Torque for both travel and steering of a floor robot passes down this upright shaft, at 126 rpm and up to 0.1 N m when the motor stalls. Measured up from the lower face of the bevel gear at its foot, the neighbours are: that gear from 0 to 5.5 mm, bore 2.94 mm; a DIN 6799 clip of size 2.3, 0.6 mm thick, directly above, which keeps the wheel carriage on when the robot is lifted; the carriage's hub from 6.2 to 14.0 mm; a bearing from 14.5 to 17.8 mm; an output gear from 18 to 25 mm, bore 2.94 mm with a 4.9 x 1.0 mm pocket in its lower face; and a top bearing from 25.2 to 28.1 mm. Hub and bearings are bored 3.15 mm, the bevel gear goes on last from below, and 100,000 shafts a year are needed.

Two plastic gears must hold on this shaft, yet its lower end has to pass two bearings before its gear goes on. Plain 3 mm wire with knurls of 3.1 mm solves that: they bite the 2.94 mm bores and still pass through 3.15 mm.

The shaft is 28 mm long. A collar 4.6 mm across and 1 mm high starts 18 mm up, fits the output gear's pocket and sets that gear's height. It needs only about 1.4 mm of extra wire length, so it is upset by cold heading in C10C, where turning would cut the whole shaft down from thicker bar.

The clip's groove is cut on a lathe afterwards, 2.3 mm across and 0.65 mm wide. It lies between the two gears, so it carries the full torque and is the weakest section. At stall the shear there is 16 x 100 / (π x 2.3³) = 42 MPa, which is low for this steel. Both ends are chamfered by 0.3 mm to start the gears straight.

The part in CadQuery (millimetres):

```python
"""Drive shaft. Knurled under both gears to 3.1 across, which bites their bores and still passes the bearings; drawn plain"""

import cadquery as cq

LEAD_IN = 0.3
PLATE_Z = 35.5
GEAR_Z = PLATE_Z + 3.5
BOX_Z = PLATE_Z + 12.0
SHAFT_D = 3.0
COLLAR_D = 4.6
COLLAR_L = 1.0
SHAFT_TOP = BOX_Z + 1.5
CLIP_GROOVE = 2.3
CLIP_T = 0.6
BEVEL_FRONT = 6.0
BEVEL_HUB_END = 11.5
WHEEL_R = 15.0
SHAFT_FOOT, CLIP_Z = WHEEL_R + BEVEL_FRONT, WHEEL_R + BEVEL_HUB_END


def headed_shaft(length, collar):
    """Wire with chamfered ends and a collar that starts at that height."""
    wire = cq.Workplane("XY").circle(SHAFT_D / 2).extrude(length).edges("%CIRCLE").chamfer(LEAD_IN)
    head = (
        cq.Workplane("XY", origin=(0, 0, collar))
        .circle(COLLAR_D / 2)
        .extrude(COLLAR_L)
        .edges("%CIRCLE")
        .chamfer(0.2)
    )
    return wire.union(head)


groove = (
    cq.Workplane("XY", origin=(0, 0, CLIP_Z - SHAFT_FOOT))
    .circle(SHAFT_D)
    .circle(CLIP_GROOVE / 2)
    .extrude(CLIP_T + 0.05)
)

shaft = headed_shaft(SHAFT_TOP - SHAFT_FOOT, GEAR_Z - SHAFT_FOOT).cut(groove)

result = shaft
```
